In a robot's wrist, the thin steel cup of a strain wave reducer is screwed to the hub that turns the tool. The screw heads must not bear on the cup itself.

- The cup's boss is 40 mm across and 5 mm thick, with a 20 mm centre hole and eight holes for M6 screws on a 30 mm circle.
- The screws enter from inside the cup; their heads are 10 mm across and 6 mm high.
- The wave generator turns inside the cup, 16.8 mm above the boss.
- Peak torque through the joint: 157 N m, both ways, by friction.
- It runs in grease. The yearly need is 12.

Friction has to carry 157 N m at a radius of 15 mm, which is 10.5 kN round the circle. With a friction coefficient of 0.15 each of the eight screws must clamp with about 8.7 kN. For that, the faces of boss and hub must be wiped free of grease before they are screwed together; left greasy, at about 0.1, they would ask 13 kN of each screw. Bare heads would press that into small patches of the boss.

Eight washers won't do: the holes are only 11.5 mm apart, so ordinary M6 washers would overlap. One ring spreads the clamping instead. It copies the boss, 40 mm outside and 20 mm inside, with eight 6.6 mm holes on the 30 mm circle.

I make it 3 mm thick. With the heads on top it stands 9 mm above the boss, which leaves 7.8 mm to the wave generator. C45 is harder than mild steel under the heads. The laser cuts the outline, the holes are drilled, and tumbling takes off burrs that would otherwise keep the ring from lying flat.

CAD program (build123d, mm):

```python
"""Clamp ring."""

from typing import NamedTuple
from build123d import *

CLEAR = {3: 3.4, 4: 4.5, 5: 5.5, 6: 6.6, 8: 9, 10: 11, 12: 13.5, 16: 17.5}
DRILL_POINT = 0.3  # its length, in diameters
CUP_BOSS = 40
CUP_BORE = 20
CUP_CIRCLE = 30
CLAMP_T = 3


def ring(centre, diameter, count, start=0):
    return [centre * Rot(0, 0, start + k * 360 / count) * Pos(diameter / 2, 0, 0) for k in range(count)]


class Holes(NamedTuple):
    """Like holes; each place lies in the mouth with z pointing out."""
    places: list
    d: float
    depth: float
    thread: float = 0
    thread_depth: float = 0
    head: float = 0
    sink: float = 0
    cone: float = 0
    reamed: bool = False
    through: bool = False

    @property
    def head_depth(self):
        return self.sink - DRILL_POINT * (self.head - self.cone) * bool(self.cone)


def drilled(places, d, depth, through=True):
    return Holes(places, d, depth, through=through)


def drill(*groups):
    """Cuts groups of holes in the piece that is being built."""
    cutters = []
    for g in groups:
        mouth = [(g.head / 2, 0), (g.head / 2, -g.head_depth)] * bool(g.head) + [(g.cone / 2, -g.sink)] * bool(g.cone)
        mouth += [(g.thread / 2, 0), (g.thread / 2, -g.thread_depth)] * bool(g.thread)
        start = -g.sink - g.thread_depth - (g.cone - g.d) / 2 * bool(g.cone)
        shank = [(g.d / 2, start), (g.d / 2, -g.depth)] * (start > -g.depth)
        cutter = Solid.revolve(Face(Wire.make_polygon([(r, 0, z) for r, z in [(0, 0), *mouth, *shank, (0, -g.depth)]])), 360, Axis.Z)
        cutters += [cutter.moved(p) for p in g.places]
    add(cutters, mode=Mode.SUBTRACT)


def cup_screws(z):
    return ring(Pos(0, 0, z), CUP_CIRCLE, 8)


CLAMP_RING_HOLES = drilled(cup_screws(CLAMP_T), CLEAR[6], CLAMP_T)

with BuildPart() as clamp:
    with BuildSketch():
        Circle(CUP_BOSS / 2)
        Circle(CUP_BORE / 2, mode=Mode.SUBTRACT)
    extrude(amount=CLAMP_T)
    drill(CLAMP_RING_HOLES)

result = clamp.part
```
